An intermediate gear in a pipe robot's leg drive needs a fixed axle, standing where a tie rod is already fastened to a 3 mm end plate; the one piece must do both jobs. Measured from the plate's outer face, the gear is 4 mm wide, has a 4 mm bore and is centred at 7 mm. The plate has a 3.2 mm hole, and the rod behind it is tapped M3, 7.5 mm deep. A cover leaves 11.5 mm of height. The gear pulls sideways with up to 44 N at the middle of its face, turns at up to 170 rpm, and has to come off for service. Damp air reaches it. Six a year are required.

Two jobs share one axis here: clamping the plate and carrying the gear. The stud is turned from 303, which stands the damp, starting with the thread and then the journal and clip groove.

The M3 end reaches 5 mm into the rod, and a 2.2 mm relief under the head lets the collar seat flat. That collar is 7 mm across and clamps the plate. From 2 mm up it has flats 5.5 mm apart for a spanner.

It ends at 4.9 mm, and the groove for a 3.2 mm E-clip begins at 9.1 mm, so the gear has 0.1 mm free on each side and comes off with the clip. The 3.96 mm journal sees 44 N × 2.1 mm = 92 N mm at its root, only 15 MPa. The weak place is the 2.2 mm relief: at the plate's face the pull makes 44 N × 7 mm = 308 N mm, which in a loose stud would put 295 MPa there, over the 240 MPa or so at which 303 yields. The collar takes this moment as long as at least 290 N clamps it, so the stud is tightened to 0.3 N m, which gives about 500 N and a tension of 130 MPa in the relief. The 1 N m of a common M3 screw would overstretch it. The tip stops at 10.6 mm, 0.9 mm under the cover.

CAD program (FreeCAD, mm):

```python
"""Idler stud. It also screws the end plate to the near tie rod."""

import FreeCAD as App
import Part
from FreeCAD import Vector

EDGE = 0.3  # usual chamfer on turned ends; this stud has 0.2
PLATE = 3
JOURNAL = 4
GEAR_Z = 7
GEAR_W = 4
STUD_D, STUD_COLLAR, STUD_THREAD, STUD_FLATS, CLIP_GROOVE, CLIP_T = 7, 2, 5, 5.5, 3.2, 0.6
STUD_SHOULDER, STUD_GROOVE = GEAR_Z - GEAR_W / 2 - 0.1, GEAR_Z + GEAR_W / 2 + 0.1
STUD_END = STUD_GROOVE + 1.5


def stepped(start, *steps, edge=EDGE):
    """The outline of a turned piece from z = start through steps of (diameter, z at its end), both ends chamfered."""
    points, z = [], start
    for d, end in steps:
        points += [(d, z), (d, end)]
        z = end
    (first, _), (last, _) = points[0], points[-1]
    return [(first - 2 * edge, start), (first, start + edge), *points[1:-1], (last, z - edge), (last - 2 * edge, z)]


STUD = stepped(-PLATE - STUD_THREAD, (3, -1.1), (2.2, 0), (STUD_D, STUD_SHOULDER), (JOURNAL - 0.04, STUD_GROOVE),
               (CLIP_GROOVE, STUD_GROOVE + CLIP_T + 0.05), (JOURNAL - 0.04, STUD_END), edge=0.2)


def half_section(outline):
    """What is revolved about Z for a turned outline."""
    points = [Vector(0, 0, outline[0][1]), *[Vector(d / 2, 0, z) for d, z in outline], Vector(0, 0, outline[-1][1])]
    return Part.Face(Part.makePolygon(points + points[:1]))


def flat(distance, z0, z1):
    """What a flat takes from a shaft along Z, on the side of +X, or of -X if the distance is negative."""
    return Part.makeBox(10, 20, z1 - z0, Vector(distance if distance > 0 else distance - 10, -10, z0))


stud = half_section(STUD).revolve(Vector(0, 0, 0), Vector(0, 0, 1), 360)
for side in (1, -1):
    stud = stud.cut(flat(side * STUD_FLATS / 2, STUD_COLLAR, STUD_SHOULDER))

result = stud
Part.show(result)
```
